This housing covers a floor robot's two sweeping rollers and leads their dirt to the bin. Datum: floor under the robot's centre; x forward, y left, z up, in mm.

- Rollers: 36.4 across, y -69.3 to 67.7, axes at x 8 and -27, z 17. They go in from below, and a screwless guard under the frame, its top at z 11.5, then holds their bearing blocks up.
- Right ends: bearing blocks 9 (front) and 11 (rear) wide, tops 4.5 above the axes, flange backs at y -74.35.
- Left ends: 5 mm square shafts enter a gear case with its face at y 70.5, held by 2.2 mm screws at x/z 24/38 and -19/54.5. It carries a 75 g motor, 27.7 across, that lies over the frame: axis at x -1.5, z 56.6, from y 28 to 70.5; peak torque 0.12 N m.
- Bin inlet: y -62 to 58, z 37 to 52, in a wall at x -50. A 3 mm foam gasket on the frame's rear face, x -48, seals it.
- Chassis floor: top at z 14, opening x -48.5 to 29.5, y -77.7 to 71.7; 2.9 mm screws from below at x/y 34.5/48, 34.5/-48, -40/-82.
- Ceiling at the rear, over x -46 to -44 only: z 56.5.

50,000 a year; two mould slides at most.

The rollers go in from below, so the frame is a box open at the bottom, moulded in ABS with 2 mm walls. The loads are light.

The front wall follows the front roller at a radius of 19 mm, 0.8 mm off its tips, so that little air slips past. Behind it the roof climbs from 36 to 54 mm. This opens a duct over the rear roller to the inlet, and the outside stays at 56 mm, under the ceiling. Only the gear case's rear ear stands higher, to 57.5 mm, but it lies over 20 mm ahead of the ceiling.

The end walls have slots that are open below. Those for the bearing blocks start 0.35 mm wider than the blocks and taper upward, and their two widths keep the rollers from being swapped. The slots on the left are 8.2 mm wide, since a 5 mm square measures 7.1 mm across its corners.

Two features don't lie in the mould's draw: the inlet and the gear case's screw holes. Each takes one slide. Three lugs with bosses 8.5 mm high stand on the chassis floor and take its screws.

CAD program (CadQuery, mm):

```python
"""Roller frame."""

import math
import cadquery as cq

DRAFT, STEEP = 1.0, 0.55  # degrees: usual, and on tall ribs and posts
SHUT = 4  # degrees, on edges where the halves of a mould shut on each other
WALL = 2.5
THIN = 2.0
CORNER_R = 1
PILOT = 2.3
BOSS = 6.2
SMALL_CLEAR = 2.6
BELLY_Z = 11.5
FLOOR_Z = BELLY_Z + WALL
ROLLER_X = (8, -27)
ROLLER_Z = 17
CHAMBER_Y, CHAMBER_X = (-74.5, 68.5), (-46, 27)
GEARBOX_Y = CHAMBER_Y[1] + THIN
BEARING_WS = (9, 11)
BEARING_TOP = 4.5
ROLLER_CASE_SCREWS = [(-24, 38), (19, 54.5), (9.5, 9.5)]  # rearward, up; the first two also take the frame
FRAME_SCREWS = [(34.5, 48), (34.5, -48), (-40, -82)]
MOUTH_Y = (-62, 58)
MOUTH_Z = (37, 52)


def tan(degrees):
    return math.tan(math.radians(degrees))


def polar(radius, degrees, centre=(0, 0)):
    return centre[0] + radius * math.cos(math.radians(degrees)), centre[1] + radius * math.sin(math.radians(degrees))


def about(middle, size):
    return middle - size / 2, middle + size / 2


def grown(span, by):
    return span[0] - by, span[1] + by


def block(xs, ys, z0, z1, radius=0, draft=DRAFT):
    """The outline stands at z0 and narrows toward z1."""
    (x0, x1), (y0, y1) = xs, ys
    outline = cq.Sketch().rect(x1 - x0, y1 - y0)
    if radius:
        outline = outline.vertices().fillet(radius)
    return (
        cq.Workplane("XY", origin=((x0 + x1) / 2, (y0 + y1) / 2, z0))
        .placeSketch(outline)
        .extrude(z1 - z0, taper=draft)
    )


ROLLER_BOX = cq.Plane((0, GEARBOX_Y, 0), (-1, 0, 0), (0, 1, 0))  # x rearward, y up, z outward


def chamber(grow=0):
    """The room of the two rollers and the duct to the bin, with grow of wall round it."""
    (x0, x1), r, low = grown(CHAMBER_X, grow), CHAMBER_X[1] - ROLLER_X[0] + grow, BELLY_Z - (grow < THIN)
    axis = (ROLLER_X[0], ROLLER_Z)
    lean = 0.45 * (1 - grow / THIN)
    section = (
        cq.Workplane("XZ", origin=(0, GEARBOX_Y, 0))
        .moveTo(*polar(r, 1, axis))
        .threePointArc(polar(r, 45, axis), polar(r, 84, axis))
        .lineTo(-12 + 0.4 * grow, 38.2 + grow)
        .lineTo(-30 + 0.4 * grow, 52.5 + grow)
        .lineTo(x0 + lean, 54 + grow)
        .lineTo(x0, low)
        .lineTo(x1 + 0.1, low)
        .close()
    )
    ends = (CHAMBER_Y[0] - grow, CHAMBER_Y[1] + 20 * (grow >= THIN) + grow)
    return section.extrude(GEARBOX_Y + 90).intersect(block((-60, 60), ends, low, 60, draft=STEEP))


def mouth(x0, x1):
    return (
        cq.Workplane("YZ", origin=(x0, sum(MOUTH_Y) / 2, sum(MOUTH_Z) / 2))
        .rect(MOUTH_Y[1] - MOUTH_Y[0], MOUTH_Z[1] - MOUTH_Z[0])
        .extrude(x1 - x0)
        .edges("|X")
        .fillet(3)
    )


def frame_lugs():
    return [((CHAMBER_X[1], x + 4.5), about(y, 9)) if x > 0 else (about(x, 9), (y - 4.5, CHAMBER_Y[0])) for x, y in FRAME_SCREWS]


def roller_slots():
    """For the bearings, and for the shafts."""
    ends = [(x, CHAMBER_Y[0] - 1, wide + 0.35, BEARING_TOP + 0.1) for x, wide in zip(ROLLER_X, BEARING_WS)] + [(x, CHAMBER_Y[1] + 1, 8.2, 4.2) for x in ROLLER_X]
    return [block(about(x, wide), about(y, 4), BELLY_Z, ROLLER_Z + high, draft=STEEP) for x, y, wide, high in ends]


def slot_mouths():
    """The bearings' slots widen downward at the wall's outer face."""
    face = CHAMBER_Y[0] - THIN
    return [block(about(x, wide + 2.2), (face - 2, face + 1), BELLY_Z, ROLLER_Z + BEARING_TOP + 0.3, draft=SHUT) for x, wide in zip(ROLLER_X, BEARING_WS)]


frame = chamber(THIN)

for lug in frame_lugs():
    frame = frame.union(block(*lug, FLOOR_Z, FLOOR_Z + THIN, 1))
screws = cq.Workplane("XY", origin=(0, 0, FLOOR_Z)).pushPoints(FRAME_SCREWS)
frame = frame.union(screws.circle(BOSS / 2 + 8.5 * tan(STEEP)).extrude(8.5, taper=STEEP))

for x, z in ROLLER_CASE_SCREWS[:2]:  # ears for the gear case
    ear = (
        cq.Workplane("YZ", origin=(-x, 0, 0))
        .polyline([(GEARBOX_Y - 2.3, 22), (GEARBOX_Y, 22), (GEARBOX_Y, z + 3), (GEARBOX_Y - 1.9, z + 3)])
        .close()
        .extrude(3.3, both=True)
    )
    frame = frame.union(ear)

# A room with its outside corners rounded: round both ends, and along the top of the duct
room = (
    chamber()
    .edges("not <Z")
    .filter(lambda edge: edge.BoundingBox().ylen < 3 or edge.Center().z > 50)
    .fillet(CORNER_R)
)
frame = frame.cut(room)

frame = frame.cut(mouth(CHAMBER_X[0] - 3, CHAMBER_X[0] + 1))
frame = frame.cut(
    cq.Workplane(ROLLER_BOX).pushPoints(ROLLER_CASE_SCREWS[:2]).circle(SMALL_CLEAR / 2).extrude(-THIN - 0.5)
)
for slot in roller_slots() + slot_mouths():
    frame = frame.cut(slot)

pilots = cq.Workplane("XY", origin=(0, 0, FLOOR_Z)).pushPoints(FRAME_SCREWS).circle(PILOT / 2).extrude(8.5, taper=STEEP)
frame = frame.cut(pilots)

result = frame
```
